Landing gear for a small quadcopter of up to 45 g: one piece on the left and one on the right, 400,000 a year in all. A single shape for both sides is wanted.

Positions are from the body's centre at its seam, z up.
- Sockets: two a side, on the body's diagonals 33.8 mm out. Each is a 2.5 mm hole from z −10.2 up to z −6, open at the top, in an oval boss 8.4 × 5 mm, centred 32.4 mm out, whose long side lies along the diagonal.
- The belly's lowest point is z −20.6 and must stay 20 mm off the floor.
- The highest point of the aircraft is z 19.4, and 70 mm is the limit for total height.
- Pushed on by hand from below; must stay on when lifted.
- It lands on carpet and hard floors, and has to survive 1 m falls.

The floor may lie between z −40.6 and −50.6. I put it at −43.5, which gives 22.9 mm under the belly and keeps the legs short.

Two legs and a runner form one polypropylene moulding that flexes on landing. At the socket each leg is an oval of 9.2 × 4.5 mm, close to the boss's size; it thins to 3.5 mm round. The runners lie 27 mm from the centre line, so the pair stands 54 mm apart. Two small feet under each runner touch the floor.

Solid legs would be heavy and would sink, so a channel runs along the legs and the runner, and leaves 0.8 mm walls where they are round. It opens toward the aircraft's middle, and the tool pulls sideways. Front and rear are mirror images, so the same piece turned round fits the other side.

Just under the sockets, where the legs are oval, the channel alone would leave up to 2.8 mm solid beside it, which would sink too. So each leg has a second pocket there, up to 1.2 mm wide and open to the same side, which leaves walls of 0.7 to 1.1 mm, thinnest at the top, toward the channel. It narrows downward with the oval. Where it ends, and at the oval's outer edge, up to 1.9 mm stays solid and may still sink a little.

The pegs are split by a 0.8 mm slit. Their halves spring together in the hole, and 0.3 mm barbs open 0.25 mm above the boss.

The model, in build123d:

```python
"""Skid."""

import functools
import math
from build123d import *

SEAM_Z = 43.5  # seam above the floor
DRAFT = 0.7
SKIN_DRAFT = 1.5
SNAP_ROOM = 0.25  # between the top of the boss and the barbs
SKID_TOP = -10.2
SKID_PEG_R = 33.8
SKID_PEG_D = 2.5
SKID_HOLE_L = 4.2
SKID_BARB, SKID_SLIT = 0.3, 0.8  # the pegs are split, and snap over their bosses
SKID_D, SKID_BEND, SKID_FOOT = 3.5, 3.2, (5, 1.6, 0.5)
LEG = [(SKID_TOP, 31.9, 9.2, 4.5), (-12.6, 33, 8.1, 4.3), (-15.4, 34.5, 6.6, 4), (-18, 35.7, 5.1, 3.8), (-21, 36.7, 4.1, 3.6), (-25, 37.5, 3.7, SKID_D),
       (-29.5, 37.95, SKID_D, SKID_D), (-34, 38.15, SKID_D, SKID_D), (-38, 38.2, SKID_D, SKID_D)]
CHANNEL_WALL = 0.8
# Second pocket, in the oval top of a leg: height, middle (x, y) and radius of its round end, and how far its lower side leans out.
POCKET = [(SKID_TOP - 1, 22.4, 21.1, 0.3, 0.8), (-16.2, 23.8, 23.05, 0.15, 0.1)]
CHANNEL_PAD_D, CHANNEL_PAD_OUT, CHANNEL_PAD_ROWS, CHANNEL_PADS_Y = 2.1, 0.3, (3, 6), (0, 13)  # round ejector pads, at these rows of a leg and along the runner


def tan(degrees):
    return math.tan(math.radians(degrees))


def polar(radius, degrees):
    return radius * math.cos(math.radians(degrees)), radius * math.sin(math.radians(degrees))


def block(length, width, z0, z1, draft=DRAFT):
    """A block of that length and width at z0, which narrows toward z1."""
    less = 2 * abs(z1 - z0) * tan(draft)
    with BuildPart() as part:
        with BuildSketch(Plane.XY.offset(z0)):
            Rectangle(length, width)
        with BuildSketch(Plane.XY.offset(z1)):
            Rectangle(length - less, width - less)
        loft(ruled=True)
    return part.part


def skid_path(x):
    """Centre line of the bend and half the runner."""
    z, reach = LEG[-1][0], LEG[-1][1] / math.sqrt(2)
    with BuildLine(Plane.YZ.offset(x)) as path:
        RadiusArc((reach, z), (reach - SKID_BEND, z - SKID_BEND), SKID_BEND)
        Line((reach - SKID_BEND, z - SKID_BEND), (0, z - SKID_BEND))
    return path.wire()


def channel_section(middle, z, width):
    """Plan of the round-bottomed channel in a leg of that width; it opens toward the middle of the aircraft."""
    r, mouth = width / 2 - CHANNEL_WALL, 9
    with BuildSketch(Plane.XY.offset(z)) as section:
        with BuildLine():
            arc = CenterArc((middle, middle), r, -90, 180)
            Polyline(arc @ 1, arc @ 1 + (-mouth, 0.15), arc @ 0 + (-mouth, -0.15), arc @ 0)
        make_face()
    return section.sketch


def pocket_section(z, x, y, r, lean):
    """Plan of the second pocket, which keeps the oval beside the channel from sinking; it opens to the same side."""
    mouth = 4
    with BuildSketch(Plane.XY.offset(z)) as section:
        with BuildLine():
            arc = CenterArc((x, y), r, -90, 180)
            Polyline(arc @ 1, arc @ 1 + (-mouth, 0.07), arc @ 0 + (-mouth, -lean), arc @ 0)
        make_face()
    return section.sketch


def split_peg():
    """A skid's peg: its two halves spring in the hole, and their barbs come out over the boss."""
    r, out = SKID_PEG_D / 2 + 0.04, SKID_TOP + SKID_HOLE_L + SNAP_ROOM
    with BuildPart() as peg:
        for z, barb in ((SKID_TOP - 0.3, 0), (out, 0), (out + 0.03, SKID_BARB), (out + 0.35, SKID_BARB), (out + 1.25, -0.2)):
            with BuildSketch(Plane.XY.offset(z)):
                Ellipse(r + min(barb, 0), r + barb)
        loft(ruled=True)
        add(block(2 * SKID_PEG_D, SKID_SLIT, out + 2, SKID_TOP + 1.2), mode=Mode.SUBTRACT)
    return peg.part


@functools.cache
def make_skid():
    """The left skid; the right one is the same piece turned round."""
    low, reach = LEG[-1][0], LEG[-1][1] / math.sqrt(2)
    runner_z, path = low - SKID_BEND, skid_path(reach)
    middles = [(along + (length - width) / 3) / math.sqrt(2) for z, along, length, width in LEG]
    with BuildPart() as channel:
        loft([channel_section(middle, min(z, SKID_TOP - 1), width) for middle, (z, along, length, width) in zip(middles, LEG)])
        sweep(channel_section(reach, low, SKID_D), path)
        loft([pocket_section(*row) for row in POCKET], ruled=True)
        corner = reach - SKID_BEND + SKID_BEND / math.sqrt(2), low - SKID_BEND / math.sqrt(2)
        pads = [*((middles[k], middles[k], LEG[k][0]) for k in CHANNEL_PAD_ROWS), (reach, *corner), *((reach, y, runner_z) for y in CHANNEL_PADS_Y)]
        for x, y, z in pads:
            with BuildSketch(Plane.YZ.offset(x - CHANNEL_PAD_OUT)):
                with Locations((y, z)):
                    Circle(CHANNEL_PAD_D / 2)
            extrude(amount=SKID_D, taper=-SKIN_DRAFT, mode=Mode.SUBTRACT)
    with BuildPart() as skid:
        for z, along, length, width in LEG:
            with BuildSketch(Plane.XY.offset(z)):
                with Locations(polar(along, 45)):
                    Ellipse(length / 2, width / 2, rotation=45)
        loft()
        with BuildSketch(Plane.XY.offset(low)):
            with Locations(Pos(reach, reach) * Rot(0, 0, 180)):
                Circle(SKID_D / 2)
        sweep(path=path)
        with BuildSketch(Plane.XY.offset(-SEAM_Z)):
            with Locations((reach, reach - SKID_BEND - SKID_FOOT[0] / 2)):
                SlotOverall(*SKID_FOOT[:2], rotation=90)
        extrude(amount=SKID_FOOT[2] + 0.5)
        add(channel.part, mode=Mode.SUBTRACT)
        with Locations(polar(SKID_PEG_R, 45)):
            add(split_peg())
        mirror(about=Plane.XZ)
    return skid.part


result = make_skid()
```
